- Holds a flexible plastic cable conduit, 32 mm across, on a robot's turntable, so that it cannot creep endways when the arm above pulls on it.
- Datum: the middle of the flat seat. The conduit passes straight over it, with its axis 25 mm up.
- Two M6 threads go through the 10 mm iron plate, 26.5 mm to each side of the conduit's axis.
- The conduit's end is still free when the part is fitted, and the part may be placed along it before it is bolted down.
- The conduit must not be cut or chafed where it enters.
- Two to a robot, 600 a year.

Since the conduit's end is free, the saddle can be one closed block that is slid on, with no loose cap. It is milled from acetal, which is kind to the conduit: 70 × 25 × 48 mm, with a 31 mm bore 25 mm up.

To grip, the block is slotted from its foot to the bore, 16 mm wide, and an M4 screw across the slot pulls the legs together. It sits 7.5 mm off centre to pass beside the mounting holes. The 7.5 mm of acetal over the bore bends as the hinge.

Acetal creeps under a tight screw. The mounting holes are therefore 8.2 mm, for steel sleeves 40 mm long that stand 0.2 mm above the counterbored seats and take the M6 preload. Their play allows each leg to close by about 0.3 mm at its foot.

The sleeves, of S355 steel, have only 18 mm² of section. The M6 screws are therefore tightened to 5 N m, which gives at most about 5 kN and 280 MPa. The usual 10 N m for class 8.8 would press the sleeves with some 550 MPa and crush them.

The legs turn about the middle of the hinge, 44.25 mm above the foot and 19.25 mm above the conduit's axis, so the bore narrows there by only 2 × 0.3 × 19.25 / 44.25 = 0.26 mm. In a 32 mm bore, a flexible conduit would yield to that with little force, and one slightly under size would not be gripped at all. The bore is therefore 31 mm, 1 mm under the conduit. The slot is wedged about 2.5 mm wider at the foot while the block is slid on, which opens the bore by 2.5 × 19.25 / 44.25 = 1.1 mm at the axis, and the screw draws the legs back until the mounting holes line up.

Both mouths have a 1 mm chamfer, so no sharp edge meets the conduit.

CAD program (build123d, mm):

```python
"""Conduit saddle. It is slid over the conduit, and a screw across its slot then pinches it."""

import math
from typing import NamedTuple
from build123d import *

UP = (0, 0, 1)
REAR = (1, 0, 0)
FORE = (-1, 0, 0)
LINK = (0, 1, 0)
MOTOR = (0, -1, 0)
CUT = Mode.SUBTRACT
COARSE = {3: 0.5, 4: 0.7, 5: 0.8, 6: 1.0, 8: 1.25, 10: 1.5, 12: 1.75, 14: 2.0}
DRILL_POINT = 140


class Holes(NamedTuple):
    """Like holes: their mouths, the way out of the metal, and their kind (drilled, blind, faced, reamed, tapped, tapped through)."""
    at: list
    out: tuple
    d: float
    depth: float
    kind: str = "drilled"
    fine: float = 0

    @property
    def pitch(self):
        return self.fine or COARSE[self.d]


SADDLE = (70, 25, 48)
SADDLE_AXIS = 25
CONDUIT_D = 32
CLAMP_SCREWS = 53
CLAMP_BORE = CONDUIT_D - 1  # squeezes the conduit
CLAMP_SLEEVE = (6.4, 8, 40)
SLEEVE_PROUD = 0.2


def outline(points, mode=Mode.ADD):
    """A polygon in the open sketch; a third number rounds that corner."""
    with BuildSketch() as shape:
        Polygon(*[p[:2] for p in points], align=None)
        for radius in sorted({p[2] for p in points if len(p) == 3}):
            fillet([v for v in shape.vertices() if any(p[2:] == (radius,) and math.dist(p[:2], (v.X, v.Y)) < 0.01 for p in points)], radius)
    add(shape.sketch, mode=mode)


def turned(profile, at=(0, 0, 0), way=UP, mode=Mode.ADD):
    """Revolves a profile of (radius, height) about the line through at."""
    with BuildPart() as body:
        with BuildSketch(Plane.XZ):
            outline(profile)
        revolve(axis=Axis.Z)
    add(Plane(at, z_dir=way) * body.part, mode=mode)


def drill(*groups):
    """Cuts groups of holes; blind ones end in the drill's point."""
    tools = []
    for holes in groups:
        r, depth = holes.d / 2, holes.depth
        core, past = {"tapped": lambda: (r - holes.pitch / 2, 2 * holes.pitch), "reamed": lambda: (r - 0.1, 1), "blind": lambda: (r, 0)}.get(holes.kind, lambda: (0, 0))()
        point = [(core, -depth), (core, -depth - past)] if past else []
        with BuildPart() as tool:
            turned([(0, 1), (r, 1), (r, -depth), *point, (0, -depth - past - core / math.tan(math.radians(DRILL_POINT / 2)))])
        tools += [Plane(at, z_dir=holes.out) * tool.part for at in holes.at]
    add(tools, mode=CUT)


def clamp_holes(height, stack):
    at = [(s * CLAMP_SCREWS / 2, 0, height) for s in (-1, 1)]
    return {"sleeve": Holes(at, UP, CLAMP_SLEEVE[1] + 0.2, height), "head": Holes(at, UP, 11, stack - CLAMP_SLEEVE[2] + SLEEVE_PROUD, "faced")}


SADDLE_HOLES = clamp_holes(SADDLE[2], SADDLE[2])
SADDLE_SLOT = 16
SADDLE_MOUTH = 1
PINCH_AT = (-SADDLE[0] / 2, -7.5, 6)
PINCH_HOLES = {"pinch thread": Holes([(SADDLE[0] / 2, *PINCH_AT[1:])], REAR, 4, (SADDLE[0] - SADDLE_SLOT) / 2, "tapped through"),
               "pinch": Holes([PINCH_AT], FORE, 4.5, SADDLE[0] / 2), "pinch head": Holes([PINCH_AT], FORE, 7.5, 3.5, "faced")}


def saddle_face(opening):
    with BuildSketch() as face:
        RectangleRounded(SADDLE[0], SADDLE[2], 1, align=(Align.CENTER, Align.MIN))
        with Locations((0, SADDLE_AXIS)):
            Circle(opening / 2, mode=CUT)
        Rectangle(SADDLE_SLOT, 2 * SADDLE_AXIS, mode=CUT)
    return face.sketch


def upright(face, width, *holes):
    with BuildPart() as part:
        extrude(Plane.XZ * face, amount=width / 2, both=True)
        drill(*holes)
    return part.part


def saddle_block(opening, mouth, *holes):
    r, end = opening / 2, SADDLE[1] / 2
    with BuildPart() as saddle:
        add(upright(saddle_face(opening), SADDLE[1], *SADDLE_HOLES.values(), *holes))
        for out in (LINK, MOTOR):
            turned([(0, end), (r + mouth, end), (r - 1, end - mouth - 1), (0, end - mouth - 1)], (0, 0, SADDLE_AXIS), out, CUT)
    return saddle.part


result = saddle_block(CLAMP_BORE, SADDLE_MOUTH, *PINCH_HOLES.values())
```
